Eight leads, each 1.8 mm across, leave a motor's rear cap four abreast in two rows, centred 9.5 mm behind the stator's rear face. This part closes the opening round them to IP40 and protects them from the cap's edges. The opening is a notch 14 mm long, starting at the stator's face, 11 mm wide there and 10 mm wide at its far end, in a wall that runs from 40 to 42.5 mm from the axis; the wall has 2° draft inside and 1.2° outside. Just inside stands a plastic fork, its outer face 38.5 mm from the axis and 1.4 mm thick, with a gap from 7.7 to 13 mm behind the stator, 7.2 mm wide at its floor, 7.5 mm wide at 12.5 mm and bevelled to 8.1 mm at its mouth. The part must stay on the fork by itself while the cap slides on from behind. The air is 40 °C and the motor runs hot. 20,000 a year.

Sealing on eight round leads and a drafted casting needs a soft part, and EPDM stands the heat. It is pressed in a mould with a side core for the lead window.

That window is 7.0 × 3.4 mm, 0.2 mm less each way than the bundle, so the rubber grips. The neck is 11.5 mm wide at the stator's face, narrows as the notch does and is squeezed by 0.25 mm a side in it. A flange outside, 14 mm wide and standing 1.5 mm proud of the body, covers the notch's edges; a lip of the same width fills the space between fork and wall. Both follow the wall's draft.

A tongue, 7.7 mm wide and 1.4 mm thick, presses into the fork's gap behind the leads, where it is squeezed by about 0.1 mm a side. It closes the fork and holds the grommet in place until the cap traps it against the stator.

The model, in CadQuery:

```python
"""Grommet. z = 0 lies against the stack; y is measured from the motor's axis. It follows the draft of the cap's wall."""

import math
import cadquery as cq

FRAME = 85
FRONT_L = 21.5
STACK_L = 92  # gauged under pressure, and brought within half a sheet by the count
REAR_L = 16.5
STACK_END = FRONT_L + STACK_L
STOCK = 0.5  # on faces that are turned
DRAFT_OUT = 1.2
DRAFT_IN = 2
CAVITY_D = 80  # room for the end turns
REAR_WALL = 2.5
INSULATOR_D = 77
POST_H = 13
FORK_T = 1.4
LEAD_D = 1.8  # UL3266, AWG 20, for 125 C
LEAD_GRIP = 0.1  # tie and grommet press so far into the leads
EXIT_DEPTH = STACK_END + 9.5
EXIT_W, EXIT_L, EXIT_R = 4 * LEAD_D - 2 * LEAD_GRIP, 2 * LEAD_D - 2 * LEAD_GRIP, LEAD_D / 2 - LEAD_GRIP
GROMMET_W, GROMMET_H, GROMMET_R = 14, 1.5, 0.5
GROMMET_NECK = 11  # the cap's notch
GROMMET_SQUEEZE = 0.25  # on each side of the neck
GROMMET_L = REAR_L - REAR_WALL
NOTCH_FLAT = CAVITY_D / 2  # from the axis to the flat inside the rear cap's notch
FORK_GAP, FORK_FLOOR = 4 * LEAD_D, EXIT_DEPTH - STACK_END - LEAD_D


def slope(degrees):
    return math.tan(math.radians(degrees))


def backward(z):
    """A plane across the axis that looks toward the rear; its y points down."""
    return cq.Plane((0, 0, z), (1, 0, 0), (0, 0, -1))


REAR_JOINT = backward(0)

top, back = FRAME / 2, GROMMET_L + 1
outer = [top - (STOCK + depth) * slope(DRAFT_OUT) for depth in (0, back)]
inner = [NOTCH_FLAT - (STOCK + depth) * slope(DRAFT_IN) for depth in (0, GROMMET_L)]
fork = INSULATOR_D / 2

neck = (
    cq.Workplane(REAR_JOINT)
    .center(0, -(top + 1 + fork) / 2)
    .rect(GROMMET_NECK + 2 * GROMMET_SQUEEZE, top + 1 - fork)
    .extrude(GROMMET_L, taper=DRAFT_IN)
)

# outer flange, and the inner lip between the fork and the cap's wall
flange = (
    cq.Workplane("YZ")
    .polyline([(outer[0], 0), (outer[1], -back), (top + GROMMET_H, -back), (top + GROMMET_H, 0)])
    .close()
    .extrude(GROMMET_W / 2, both=True)
)
lip = (
    cq.Workplane("YZ")
    .polyline([(inner[0], 0), (fork, 0), (fork, -GROMMET_L), (inner[1], -GROMMET_L)])
    .close()
    .extrude(GROMMET_W / 2, both=True)
)

# a tongue plugs the fork behind the leads, and so keeps the grommet on the stator
tongue_h = POST_H - FORK_FLOOR - EXIT_L
tongue = (
    cq.Workplane("XZ", origin=(0, fork, 0))
    .center(0, STACK_END - EXIT_DEPTH - EXIT_L / 2 - tongue_h / 2)
    .rect(FORK_GAP + 2 * GROMMET_SQUEEZE, tongue_h)
    .extrude(FORK_T)
)

lead_exit = (
    cq.Workplane("XZ")
    .center(0, STACK_END - EXIT_DEPTH)
    .rect(EXIT_W, EXIT_L)
    .extrude(-FRAME)
    .edges("|Y")
    .fillet(EXIT_R)
)

grommet = (
    neck.union(flange)
    .union(lip)
    .union(tongue)
    .faces(">Y")
    .edges()
    .fillet(GROMMET_R)
    .cut(lead_exit)
)

result = grommet
```
